At the tail of a chip conveyor, each of two side chains turns back round an idle wheel at 6 rpm. The chain's pitch is 31.75 mm, its rollers are 19.05 mm in diameter, and its plates, 15 mm high, stand 8 mm apart inside. The pins go round at 39 mm from the axis. The wheel turns on a fixed 20 mm axle with a bronze bush, 26 mm outside and 30 mm long, whose outer end is 3.6 mm outside the chain's middle plane. Parts of the belt pass inboard of the chain, down to 28 mm from the axis. The usual load is 500 N, rising to 6.3 kN in a jam in reverse that loads both chains alike, in coolant and fine chips. 600 are wanted a year.

The wheel only guides, so it needs no teeth. A plain disc with a hub turns from C45 bar, with tread and bush seat made in one chucking so that they run true to each other.

The tread has a radius of 29.3 mm: the 39 mm pin radius less the roller's radius and 0.2 mm. Between two pins the straight chain plates dip to 39 × cos 24° − 7.5 = 28.1 mm, below the tread's surface. The tread must therefore fit between them, and is 7.2 mm wide in the 8 mm gap.

The hub is 30 mm long to hold the whole bush, and extends inboard only, so that its outer face is flush with the tread. At 40 mm diameter it leaves 7 mm of steel round the bush and 8 mm below the passing belt. The bush is a press fit: its seat is bored to 26 H7, and the model draws it 0.035 mm under 26 mm only to show the interference. Chamfers lead the bush in and ease the tread's edges past the plates.

The model, in FreeCAD:

```python
"""Tail wheel. A plain guide disc. Its tread runs between the chain's plates and carries the rollers round.

z is the wheel's axis. z = 0 is the outer face, 3.6 mm outside the chain's middle plane, and the hub points inboard, to -z.
"""

import FreeCAD as App
import Part
from FreeCAD import Vector

EDGE = 0.5
LEAD_IN = 1
TAIL_R = 66
RETURN_H = 27
ROLLER_D = 19.05
TRACK_PLAY = 0.2
TOOTH_W = 7.2
TAIL_BUSH_D, TAIL_BUSH_L, BUSH_FIT = 26, 30, 0.035  # ISO 4379 C 20 x 26 x 30, s6; the seat is bored 26 H7, and drawn smaller by BUSH_FIT to show the interference
TAIL_HUB_D = 40
WHEEL_R = TAIL_R - RETURN_H  # of the pin axes round the tail
UNDER = ROLLER_D / 2 + TRACK_PLAY


def chamfered(corners, sizes):
    """A half section of (radius, place along the axis), with its corners cut back by these sizes."""
    corners = [Vector(r, 0, z) for r, z in corners]
    points = []
    for k, (corner, size) in enumerate(zip(corners, sizes)):
        neighbours = corners[k - 1], corners[(k + 1) % len(corners)]
        points += [corner + (other - corner).normalize() * size for other in neighbours] if size else [corner]
    return points


TREAD_R, TAIL_SEAT_R = WHEEL_R - UNDER, (TAIL_BUSH_D - BUSH_FIT) / 2
WHEEL_SECTION = chamfered([(TAIL_SEAT_R, -TAIL_BUSH_L), (TAIL_HUB_D / 2, -TAIL_BUSH_L), (TAIL_HUB_D / 2, -TOOTH_W), (TREAD_R, -TOOTH_W), (TREAD_R, 0),
                           (TAIL_SEAT_R, 0)], [LEAD_IN, EDGE, 0, LEAD_IN, LEAD_IN, EDGE])

section = Part.Face(Part.makePolygon(WHEEL_SECTION + WHEEL_SECTION[:1]))
piece = section.revolve(Vector(0, 0, 0), Vector(0, 0, 1), 360)

result = piece
Part.show(result)
```
